At the foot of a machine guard, this member runs between two upright posts of 30 mm slot profile whose faces are 500 mm apart. It stands on a 15 mm steel table with M6 threads 180 mm to either side of its middle.

A clear pane 6 mm thick and weighing 3 kg stands in it, with its lower edge 21 mm above the table, and must not need any holes. The posts take the heads of M6 button screws in their slots, on the member's centreline 15 mm above the table. The guard is assembled with hand tools, 20 machines a year with two of these in each.

Slot profile suits this piece, because its slot holds the pane and its core takes a thread. I saw 30 x 30 mm profile in 6063-T6 to 500 mm. Both ends are tapped M6, 20 mm deep, for the screws whose heads slide into the posts.

The pane stands on the floor of the upper slot, 9 mm below the top face. The screws into the table would be in its way, so their holes are counterbored 15 mm deep from above. An M6 cap head is 6 mm high and ends exactly level with the slot's floor. The pane passes over it.

The heads bear 15 mm above the table, so an M6 x 25 screw reaches 10 mm into it. Sawing, two counterbored holes and two threads are all the work.

CAD program (CadQuery, mm):

```python
"""Long sill. x runs along it and z up; the origin is the middle of the profile, 15 mm above the table."""

import cadquery as cq


def both(v):
    return (-v, v)


CLEARANCE = {3: 3.4, 4: 4.5, 5: 5.5, 6: 6.6, 8: 9, 10: 11}
COUNTERBORE = {3: 6.5, 4: 8, 5: 9.5, 6: 11, 8: 14, 10: 18}
DEPTH = 1000
LINE_Y = -200
GAP_WALL = 140
PROFILE, SLOT, LIP = 30, 6.4, 2
GUARD_Y = (DEPTH - PROFILE) / 2
SIDE_POST_Y = tuple(LINE_Y + v for v in both(GAP_WALL + PROFILE / 2))
LONG_SILL = GUARD_Y - SIDE_POST_Y[1] - PROFILE
SILL_SCREWS, PROFILE_SINK = both(180), 15


def guard_profile(length):
    """A length of profile along x."""
    # 30 x 30 slot profile; its core takes an M6 tap.
    body = (
        cq.Workplane("XY")
        .box(length, PROFILE, PROFILE)
        .edges("|X")
        .fillet(2)
        .faces(">X")
        .workplane(origin=(0, 0, 0))
        .hole(5)
        .faces(">X")
        .workplane(origin=(0, 0, 0))
        .rarray(22.5, 22.5, 2, 2)
        .hole(4)
    )
    for end in (">X", "<X"):
        body = body.faces(end).workplane(origin=(0, 0, 0)).hole(6, 20)

    face = PROFILE / 2
    half = [(face, SLOT / 2), (face - LIP, SLOT / 2), (face - LIP, 7.5), (9.5, 7.5), (6, 4)]
    slot = (
        cq.Workplane("YZ")
        .polyline(half + [(u, -v) for u, v in half[::-1]])
        .close()
        .extrude(length / 2, both=True)
    )
    for i in range(4):
        body = body.cut(slot.rotate((0, 0, 0), (1, 0, 0), 90 * i))
    return body


length = LONG_SILL
screws = SILL_SCREWS

# Through holes for screws, counterbored from the top.
rail = (
    guard_profile(length)
    .faces(">Z")
    .workplane(origin=(0, 0, PROFILE / 2))
    .pushPoints([(x, 0) for x in screws])
    .cboreHole(CLEARANCE[6], COUNTERBORE[6], PROFILE_SINK, PROFILE)
)

result = rail
```
